This is the belly of a survey drone's fuselage; 100 are needed a year. Measured from the fuselage axis (y forward, z up), its outside runs from the nose at y 457 to a seam at y −438, is at most 212 mm wide and 77 deep, and meets the upper half, 106 high, at z 0. Frames stand inside at y 366, 100.5, −172.5 and −437, and a removable payload bay fills everything below z −12.5 from y 97.5 to −169.5. Behind the joint at z 0 an ABS strap, 24 mm high and 1 thick, runs along each side from frame to frame, bedded in 0.8 mm of epoxy paste and stiffened by a plywood rail of 9 x 3 mm. The shell also takes an 11.8 mm probe spigot on the nose axis, a 12 mm button under the nose at y 392, and a latch keeper on the keel at y −421 with two 2.5 mm rivets 9 apart. At least 500 mm² of cooling air must enter ahead of the bay. In a 3.8 g pull-up the packs in the nose bend the fuselage by 23 N m at y 100, and the drone works outdoors.

At 100 a year a shell almost 900 mm long has to come from a cheap mould, so it is vacuum-formed from ABS. A hollow mould makes the outside true, where the air and the upper half need it; frames inside are bedded in paste. The parting lies at the greatest width, so the belly draws only 77 mm deep. Sunlight makes bare ABS brittle, so the outside is painted white.

The wall is 1.1 mm. Beside the bay only a strip 12 mm high is left on each side. If these two had to balance the 23 N m alone, some 110 mm below the spine, each would carry about 105 N, or 8 MPa. The pull-up presses on the belly, and a bare strip, its lower edge free, would buckle at 0.39 x 2200 MPa x (1.1 / 12)², or about 7 MPa. So it must be bonded to the strap behind it over its full height: with paste and strap it is 2.9 mm thick, and buckles only at about 50 MPa.

The bay's opening is cut from y 98 to −170 and up to z −12, which leaves a seam of 0.5 mm round the bay and a 12 mm strip along each side to bond to. Two slots of 44 x 8 mm at y 300 let in air through 676 mm². They lie along the flow. The holes for button, probe and rivets are drilled after forming, as a formed hole would not hold its place.

The model, in FreeCAD:

```python
"""Lower shell."""

import math

import FreeCAD as App
import Part
from FreeCAD import Vector

BOND = 0.08  # half of the glue line between two shells
NOSE, CONE_SEAM, TAIL_END = 457, -438, -815
HULL_ROWS = [  # y, half width, height above the axis, depth below it, fullness above, fullness below
    (NOSE, 0, 0, 0, 2.1, 2.2),
    (436, 44, 40, 29, 2.1, 2.4),
    (397, 68, 65, 44, 2.2, 2.5),
    (328, 87, 88, 55, 2.2, 2.7),
    (250, 98, 100, 63, 2.2, 2.7),
    (160, 105, 106, 70, 2.2, 2.7),
    (60, 106, 105, 74, 2.2, 2.7),
    (-60, 103, 97, 77, 2.2, 2.7),
    (-180, 93, 85, 77, 2.2, 2.7),
    (-300, 78, 72, 73, 2.2, 2.7),
    (CONE_SEAM, 57, 58, 59, 2.2, 2.5),
    (-600, 37, 42, 40, 2.1, 2.1),
    (-720, 29, 32, 30, 2, 2),
    (TAIL_END, 25, 25, 25, 2, 2),
]
HULL_WALL = 1.1
BAY_FRONT, BAY_REAR, BAY_TOP = 98, -170, -12  # payload bay, 260 long inside
BUTTON_Y = 392
BUTTON = (12, 18, 15)
PROBE_HOLE = 12
INLET_AT, INLET_SIZE = (22, 300), (44, 8)
TOGGLES, TOGGLE_Y, TOGGLE_SPAN, RIVET_PITCH = (21, 159, 270), -452, 31, 9  # angles round the seam
RIVET_HOLE = 2.6


def between(a, b, share):
    return a + (b - a) * share


def through(xs, values, x):
    """The value at x of a smooth curve through a table."""
    k = min(max(sum(v <= x for v in xs) - 1, 0), len(xs) - 2)

    def slope(i):
        j = min(max(i, 1), len(xs) - 2)
        before, after = ((values[n + 1] - values[n]) / (xs[n + 1] - xs[n]) for n in (j - 1, j))
        return before + (after - before) * (2 * xs[i] - xs[j - 1] - xs[j]) / (xs[j + 1] - xs[j - 1])

    step = xs[k + 1] - xs[k]
    t = (x - xs[k]) / step
    return (1 + 2 * t) * (1 - t) ** 2 * values[k] + t * t * (3 - 2 * t) * values[k + 1] + step * t * (1 - t) * ((1 - t) * slope(k) - t * slope(k + 1))


def ring(points):
    """A closed outline: a spline through the points, and a line from the last to the first."""
    curve = Part.BSplineCurve()
    curve.interpolate(Points=points, Parameters=[float(i) for i in range(len(points))])
    return Part.Wire([curve.toShape(), Part.LineSegment(points[-1], points[0]).toShape()])


def hull_row(y, inset=0):
    """Half width, height, depth and the two fullnesses of the fuselage at y, so far inside its skin."""
    roots, columns = [math.sqrt(NOSE - row[0]) for row in HULL_ROWS], list(zip(*HULL_ROWS))

    def size(k, at):
        return through(roots, columns[k], math.sqrt(max(NOSE - at, 0)))

    leans = [math.radians(a) for a in range(-20, 91, 2)] if inset > 0 else [0]
    return (*(min(size(k, y + inset * math.sin(a)) - inset * math.cos(a) for a in leans) for k in (1, 2, 3)), size(4, y), size(5, y))


def hull_point(y, angle, inset=0):
    """A point of the section at y; the angle runs from the right flank over the spine."""
    half, top, bottom, above, below = hull_row(y, inset)
    c, s = math.cos(math.radians(angle)), math.sin(math.radians(angle))
    high, power = (top, above) if s >= 0 else (bottom, below)
    reach = (abs(c) ** power + abs(s) ** power) ** (-1 / power)
    return Vector(half * c * reach, y, high * s * reach)


def on_hull(y, angle):
    """A place on the skin, z outward and y forward."""
    ahead = hull_point(y + 1, angle) - hull_point(y - 1, angle)
    round_it = hull_point(y, angle + 1) - hull_point(y, angle - 1)
    out = ahead.cross(round_it).normalize()
    return App.Placement(hull_point(y, angle), App.Rotation(ahead.cross(out), ahead, out, "ZXY"))


def lower_hull(inset=0, past=0):
    """The lower half from the nose to the cone's seam; `past` carries its rim on beyond the parting."""
    tip, count = NOSE - max(inset, 0), 32
    last = math.sqrt(tip - CONE_SEAM + 8 * past)
    stations = [tip - between(0.3, last, k / count) ** 2 for k in (*range(count), count - 0.4, count - 0.1, count)]
    sections = [ring([hull_point(y, a - 90, inset) for a in range(-120, 121, 10)]) for y in stations]
    body = Part.makeLoft(sections, True, False, False, 8)
    return body.common(Part.makeBox(300, 1000, 200, Vector(-150, -500, past - BOND - 200)))


def pos(x, y, z):
    return App.Placement(Vector(x, y, z), App.Rotation())


TOGGLE_PLACES = [on_hull(TOGGLE_Y, a) * pos(0, 0, 0.05) for a in TOGGLES]
KEEPER_PLACES = [place * pos(0, TOGGLE_SPAN, lift) for place, lift in zip(TOGGLE_PLACES, (0.07, 0.07, -0.14))]
RIVET_XS = (-RIVET_PITCH / 2, RIVET_PITCH / 2)
BUTTON_PLACE = on_hull(BUTTON_Y, 270)


def drill(place, diameter, depth):
    """A hole from a little above a place down along its -z."""
    return Part.makeCylinder(diameter / 2, depth + 2, Vector(0, 0, -depth)).transformed(place.toMatrix())


PROBE_PLACE = App.Placement(Vector(0, NOSE - 0.8, 0), App.Rotation(Vector(1, 0, 0), -90))


def air_inlets():
    length, width = INLET_SIZE
    r, y = width / 2, INLET_AT[1]
    reach = length / 2 - r
    inlets = []
    for x in (INLET_AT[0], -INLET_AT[0]):
        a, b = Vector(x - r, y - reach, 0), Vector(x + r, y - reach, 0)
        c, d = Vector(x + r, y + reach, 0), Vector(x - r, y + reach, 0)
        outline = Part.Wire([
            Part.Arc(a, Vector(x, y - length / 2, 0), b).toShape(),
            Part.LineSegment(b, c).toShape(),
            Part.Arc(c, Vector(x, y + length / 2, 0), d).toShape(),
            Part.LineSegment(d, a).toShape(),
        ])
        inlets.append(Part.Face(outline))
    return inlets


def make_lower_shell():
    shell = lower_hull().cut(lower_hull(HULL_WALL, 1))
    cutters = [Part.makeBox(300, BAY_FRONT - BAY_REAR, 100, Vector(-150, BAY_REAR, BAY_TOP - 100))]
    cutters += [inlet.extrude(Vector(0, 0, -100)) for inlet in air_inlets()]
    cutters += [drill(KEEPER_PLACES[2] * pos(x, 0, 0), RIVET_HOLE, 4) for x in RIVET_XS]
    cutters.append(drill(PROBE_PLACE, PROBE_HOLE, 6))
    cutters.append(drill(BUTTON_PLACE, BUTTON[0] + 0.2, 4))
    for cutter in cutters:
        shell = shell.cut(cutter)
    return shell.removeSplitter()


result = make_lower_shell()
Part.show(result)
```
